Inside the robot's head a box-section neck carries the wrist's roll unit in front. This part joins the two. Datum is the neck's axis, y left, z up.

Behind it is the neck: 6061 box section, 60 mm wide, 50 mm high, 5 mm wall, with motor leads inside that must pass forward. In front is the roll unit's case, 100 mm wide and 94 mm high, with M6 threads at y ±28, z ±39. Screws can only come from the neck's side.

Two plates also need an end fixing here. A camera platform lies at z 56, with M4 screws at y ±18, and a camera rail at z −53, with M4 screws at y ±42.

Payload and gripper bend the joint with about 120 N m. The roll unit must come off for repair. 25 a year.

The neck is 6061, so I weld a 6061 plate to its front end. It is laser cut, 10 mm thick, which lets the M4 threads sit in its edges with 3 mm of metal on either side.

The plate is 100 mm wide like the roll case and runs from z = −53 to 56, so its own top and bottom edges carry rail and platform without brackets. Above the case its shoulders slope in to the platform.

A 50 × 40 mm opening matches the inside of the neck, so the leads meet no step along its sides. The four 6.6 mm holes lie above and below the neck. The M6 heads there stay 9 mm clear of it, which leaves room for the weld and a key. Bending is mild for them: 120 / 0.078 = 1.5 kN on a pair.

Welding pulls the plate slightly, so holes and threads are drilled in a jig afterwards.

The part in FreeCAD (millimetres):

```python
"""Neck flange, drawn lying flat: x is the brief's y (left), y is its z (up), and z runs forward from the neck's end."""

import FreeCAD as App
import Part
from FreeCAD import Vector

CLEAR = {3: 3.4, 4: 4.5, 5: 5.5, 6: 6.6, 8: 9, 10: 11, 12: 13.5, 16: 16.5}  # ISO 273 clearance holes, but closer for M16
HEAD_Y = 42
HEAD_T = 8
HEAD_TOP = 56
HEAD_BOTTOM = -53
NECK = (60, 50, 5)
NECK_FLANGE_T = 10
NECK_SCREWS = (56, 78)
FLANGE_TOP_SCREWS = 36
PLATFORM_W = 56
RAIL_SCREWS = (24, 84)
ROLL_CASE_H = 94


def grid(dx, dy, centre=(0, 0)):
    """The corners of a rectangle, or the two ends of a line."""
    return sorted({(centre[0] + i * dx / 2, centre[1] + j * dy / 2) for i in (-1, 1) for j in (-1, 1)})


def upright(shape):
    """The edges that run through the flange's thickness."""
    return [e for e in shape.Edges if e.BoundBox.ZLength > NECK_FLANGE_T / 2]


w = HEAD_Y + HEAD_T
half = [(w, HEAD_BOTTOM), (w, ROLL_CASE_H / 2 - 2), (PLATFORM_W / 2, HEAD_TOP)]
corners = [Vector(x, y, 0) for x, y in half + [(-x, y) for x, y in half[::-1]]]
part = Part.Face(Part.makePolygon(corners + corners[:1])).extrude(Vector(0, 0, NECK_FLANGE_T))
part = part.makeFillet(6, [e for e in upright(part) if e.CenterOfMass.y > 0])
part = part.makeFillet(2, [e for e in upright(part) if e.CenterOfMass.y < HEAD_BOTTOM + 1])

bore_x, bore_y = NECK[0] - 2 * NECK[2], NECK[1] - 2 * NECK[2]
bore = Part.makeBox(bore_x, bore_y, NECK_FLANGE_T, Vector(-bore_x / 2, -bore_y / 2, 0))
cuts = [bore.makeFillet(6, upright(bore))]
for x, y in grid(*NECK_SCREWS):
    cuts.append(Part.makeCylinder(CLEAR[6] / 2, NECK_FLANGE_T, Vector(x, y, 0)))
for pitch, y, way in ((FLANGE_TOP_SCREWS, HEAD_TOP, -1), (RAIL_SCREWS[1], HEAD_BOTTOM, 1)):
    for x, z in grid(pitch, 0, (0, NECK_FLANGE_T / 2)):
        cuts.append(Part.makeCylinder(4 / 2, 9, Vector(x, y, z), Vector(0, way, 0)))

result = part.cut(cuts)
Part.show(result)
```
